- Takes up play between a sliding collar and the steel column that it runs on.
- On one face it carries a bonded slide strip, 30 × 88 × 2 mm, which runs on the column.
- On the other face two M6 set screws press, 70 mm apart along the column and centred on the strip. They are screwed through the collar's wall.
- Between the strip's back and that wall there is 3.7 mm. The column's size varies, so the part must be able to move by about 1 mm.
- The collar travels 380 mm up and down, and the part must travel with it. Nothing else holds it lengthways.
- Load: up to about 800 N, mostly at one screw.
- Dusty shop air.
- 450 a year.

The slide strip is too thin to take a screw's point, so a steel backing has to spread the force. I make it the strip's own size, 30 × 88 mm, to support it everywhere.

Of the 3.7 mm available, 2.5 mm is steel and 1.2 mm is left for adjustment. That is room for a column above its nominal size. For a smaller column, and as the strip wears, the screws push the gib further from the wall.

The set screws also have to carry the gib along. Each one sits in a round seat, 6.2 mm across and 1 mm deep, so friction on the column can't drag the gib out of the collar. Under the seat 1.5 mm of steel remains. The 0.2 mm of play lets the gib tilt and lie flat on the column.

S235 suits this: it is cheap, stiff and bonds well. The outline is laser-cut, the two seats are milled, and zinc plating keeps rust from creeping under the bond.

The model, in OpenSCAD:

```openscad
// Gib. Two set screws sit in its back and take up the tube's tolerance and the wear.

$fn = 96;

COLLAR_H = 88;
LINER_W = 30;
GIB_T = 2.5;
GIB_SCREWS = 70;
GIB_SEAT_D = 6.2;
GIB_SEAT = 1;
eps = 0.01;

module gib() {
    difference() {
        cube([LINER_W, COLLAR_H, GIB_T], center = true);
        for (side = [-1, 1])
            translate([0, side * GIB_SCREWS / 2, GIB_T / 2 - GIB_SEAT])
                cylinder(d = GIB_SEAT_D, h = GIB_SEAT + eps);
    }
}

gib();
```
